On the side of a stop valve is a small drain. Its cap is loosened by hand to empty a pipe before frost. Distances are from the end of the drain's boss, back toward the valve.

- Boss: a 6 mm nose with a 2.5 mm hole, then an M8 × 0.75 male thread from 1.8 to 5.5, and a wider face at 7.
- A rubber disc, 8.2 mm across and 1.5 thick, seals on the nose. The cap must carry it and keep it when taken off.
- Loosened by two turns, the cap must let water out sideways and still hold on the thread.
- Fingers only, often cold and wet.
- At the 15.5 bar test, water pushes on the disc with about 44 N.
- The cap may stand 7 mm beyond the boss when loosened.
- Drinking water; lead below 0.25 %.
- 100,000 caps a year.

Fingers have to grip it, so I start from straight-knurled rod, 11 mm across with 40 teeth, in lead-free C69300 brass. Boring, tapping and parting off then leave only the side hole to drill.

The cap is 8 mm long with a 1 mm floor. Next to the floor is a groove, 8.4 mm wide and 1.6 mm deep, behind a 7.25 mm bore. The disc snaps past that bore and stays in when the cap comes off. In front of it are 5 mm of M8 thread.

The side hole is 2 mm, centred 4.5 mm from the closed end. With the cap tight it lies partly over the boss thread. After two turns it has moved 1.5 mm outward and stands beside the nose, clear of the thread, while about 2.5 mm of the boss thread is still inside the cap. Nothing stops the user from unscrewing it completely.

CAD program (FreeCAD, mm):

```python
"""Drain cap. Its closed end lies on z = 0."""

import math

import FreeCAD as App
import Part
from FreeCAD import Vector

DRAIN_THREAD = 8
CAP_D, CAP_LEN, CAP_EDGE, KNURL_TEETH, KNURL_DEPTH, KNURL_R = 11, 8, 0.4, 40, 0.35, 0.25
CAP_FLOOR, CAP_BORE, CAP_THREAD_LEN = 1, 7.25, 5
VENT_D = 2
VENT_AT = 4.5
SEAL_GROOVE_D, SEAL_GROOVE = 8.4, 1.6  # keeps the disc behind the cap's thread


def knurl():
    """The section of the cap's straight-knurled rod."""
    points = []
    for k in range(2 * KNURL_TEETH):
        r = CAP_D / 2 - k % 2 * KNURL_DEPTH
        a = math.pi * k / KNURL_TEETH
        points.append(Vector(r * math.cos(a), r * math.sin(a), 0))

    # start, middle and end of the arc that rounds each corner
    arcs = []
    for k, corner in enumerate(points):
        back = (points[k - 1] - corner).normalize()
        ahead = (points[(k + 1) % len(points)] - corner).normalize()
        inward = (back + ahead).normalize()
        half = back.getAngle(ahead) / 2
        trim = KNURL_R / math.tan(half)
        middle = corner + inward * (KNURL_R / math.sin(half) - KNURL_R)
        arcs.append((corner + back * trim, middle, corner + ahead * trim))

    edges = []
    for k, (start, middle, end) in enumerate(arcs):
        edges.append(Part.LineSegment(arcs[k - 1][2], start).toShape())
        edges.append(Part.Arc(start, middle, end).toShape())
    return Part.Face(Part.Wire(edges))


rod = knurl().extrude(Vector(0, 0, CAP_LEN))
groove = Part.makeCylinder(SEAL_GROOVE_D / 2, SEAL_GROOVE, Vector(0, 0, CAP_FLOOR))
vent = Part.makeCylinder(VENT_D / 2, CAP_D, Vector(0, 0, VENT_AT), Vector(1, 0, 0))
bore = Part.makeCylinder(CAP_BORE / 2, CAP_LEN - CAP_FLOOR, Vector(0, 0, CAP_FLOOR))
thread = Part.makeCylinder(DRAIN_THREAD / 2, CAP_THREAD_LEN, Vector(0, 0, CAP_LEN - CAP_THREAD_LEN))

cap = Part.makeCylinder(CAP_D / 2, CAP_LEN)
cap = cap.makeChamfer(CAP_EDGE, [e for e in cap.Edges if isinstance(e.Curve, Part.Circle)])
cap = cap.common(rod)
for tool in (bore, thread, groove, vent):
    cap = cap.cut(tool)

result = cap.removeSplitter()
Part.show(result)
```
